A pneumatic cabinet holds nine valves, 3.5 kg in all, which should be mounted and piped on the bench and go in as one unit. Positions are from the middle of the cabinet's back, x right, y up, in mm.

- Inside: 356 wide, 416 high. Lips along both sides narrow the front opening to 320.
- Four M6 posts, 15 tall: x ±128, y 103 and −173.
- Four M8 screw heads, 8 high, on the back wall.
- Hose openings in the back wall, 24 across: (115, 145) and (−155, 145). Keep them free.
- Each valve has two M5 threads in its rear, 30 apart in x. Centres: (−95, 30), (−25, 30), (45, 30), (112, 30), (−65, −110), (65, −100), (−70, 152), (−22, 152), (26, 152).
- The top three valves are 44 wide and 36 high.
- 200 a year.

The valves are light and the posts stand near the corners, so 2 mm DC01 sheet is stiff enough. It is laser-cut with all its holes and zinc plated.

The main field is 280 × 300 mm and takes the posts and six valves. The three top valves lie above it. A plain rectangle raised to their height would cover the right hose opening, so only a crest 152 mm wide goes up, to y = 175. It runs from x = −98 to 54, which leaves 6 mm beside the outer valves and keeps both openings free.

Eighteen 5.5 mm holes take the valves' screws from behind, so that the loaded plate goes in whole and is then held by four M6 screws from the front. The valve screws' heads are 5 mm high. In the 15 mm behind the plate they still pass the 8 mm heads on the wall, with 2 mm to spare.

The model, in build123d:

```python
"""Mast backplate."""

from types import SimpleNamespace
from build123d import *

CLEAR = {4: 4.5, 5: 5.5, 6: 6.6, 8: 9, 10: 11, 12: 13.5}            # ISO 273 medium
MAST_BOX = SimpleNamespace(w=360, h=420, d=122, glands=(-92, 55), ports=((115, 145), (-155, 145)), plate=(280, 300), plate_y=-35, crest=(-98, 54, 175), gland="Gland", blanks=(),
                           units={"Regulator": ((-95, 30), (-25, 30), (45, 30)), "Safety valve": ((112, 30),), "Volume booster": ((-65, -110),), "Valve block": ((65, -100),),
                                  "Bleed valve": ((-70, 152),), "Support valve": ((-22, 152),), "Balance valve": ((26, 152),)})
BOX_T = 2
UNIT_PITCH = 30
SIDES = (-1, 1)


def corners(w, h, x=0, y=0):
    return [(x + i * w / 2, y + j * h / 2) for i in SIDES for j in SIDES]


def discs(d, *points, mode=Mode.ADD):
    with Locations(*points):
        Circle(d / 2, mode=mode)


def holes(d, *points):
    discs(d, *points, mode=Mode.SUBTRACT)


def backplate_posts(box):
    return corners(box.plate[0] - 24, box.plate[1] - 24, 0, box.plate_y)


def unit_screws(box):
    return [(x + s * UNIT_PITCH / 2, y) for places in box.units.values() for x, y in places for s in SIDES]


box = MAST_BOX

with BuildPart() as piece:
    with BuildSketch():
        with Locations((0, box.plate_y)):
            RectangleRounded(*box.plate, 5)
        if box.crest:
            left, right, top = box.crest
            with Locations(((left + right) / 2, top / 2)):
                RectangleRounded(right - left, top, 5)
        holes(CLEAR[6], *backplate_posts(box))
        holes(CLEAR[5], *unit_screws(box))
    extrude(amount=BOX_T)

result = piece.part
```
